At each end of a mower's cutter bar a toothed disc of 365 mm, turned by the crop, parts the grass. This part lets it spin.

- Disc: 4 mm steel without a centre hole, with three 9 mm holes on a 74 mm circle for M8 × 12 screws.
- Bearings: two sealed 6003 (17 × 35 × 10 mm), side by side.
- Fixed axle: a 17 mm seat with a 22 mm collar behind the bearings. It widens to 32 mm at 40 mm behind the disc.
- The axle's M10 cap screw and its washer stand 12 mm high in front of the bearings, under the disc.
- Speed: about 130 rpm. A stone may push on the rim with 2,000 N in the disc's plane. Bearings may be replaced after that, but not this part.
- Bearings are changed in the depot.
- 160 a year.

Everything here is round and the bearing seat needs a close fit, so the hub is turned from C45, seat first, and zinc plated.

The disc has no centre hole, so the axle's screw has to find room behind it. That sets the bearings back: they begin 14 mm behind the disc, and the 12 mm of screw and washer fit in front. One bore of 34.99 mm runs in from the disc's side to a shoulder, and a circlip holds both bearings against it. They come out forward once disc, circlip and axle screw are off.

A 2,000 N push acts 21 mm ahead of the front bearing's middle, and the bearings' middles are 10 mm apart, so the front seat takes 2,000 × 31 / 10 = 6.2 kN. The body is 60 mm outside, with 12.5 mm of wall round the seat. It ends at 38 mm, 2 mm short of the axle's wide part. The 88 mm flange is 10 mm thick and tapped M8 for the disc.

CAD program (CadQuery, mm):

```python
"""Disc hub."""

import cadquery as cq

BEARING_TIGHT = 0.01
DISC_PCD = 74

HUB_BEARINGS = (14, 24)  # two 6003

first, last, seat = HUB_BEARINGS[0], HUB_BEARINGS[1] + 10, (35 - BEARING_TIGHT) / 2

result = (
    cq.Workplane("XZ")
    .polyline([
        (18, 0), (43.5, 0), (44, 0.5), (44, 10), (30, 10),
        (30, last + 3.5), (29.5, last + 4), (15, last + 4), (15, last),
        (seat, last), (seat, first), (18.5, first), (18.5, first - 1.6),
        (seat, first - 1.6), (seat, 0.5),
    ])
    .close()
    .revolve(360, (0, 0, 0), (0, 1, 0))
    .copyWorkplane(cq.Workplane("XY"))
    .polarArray(DISC_PCD / 2, 90, 360, 3)
    .circle(8 / 2)
    .cutBlind(10)
)
```
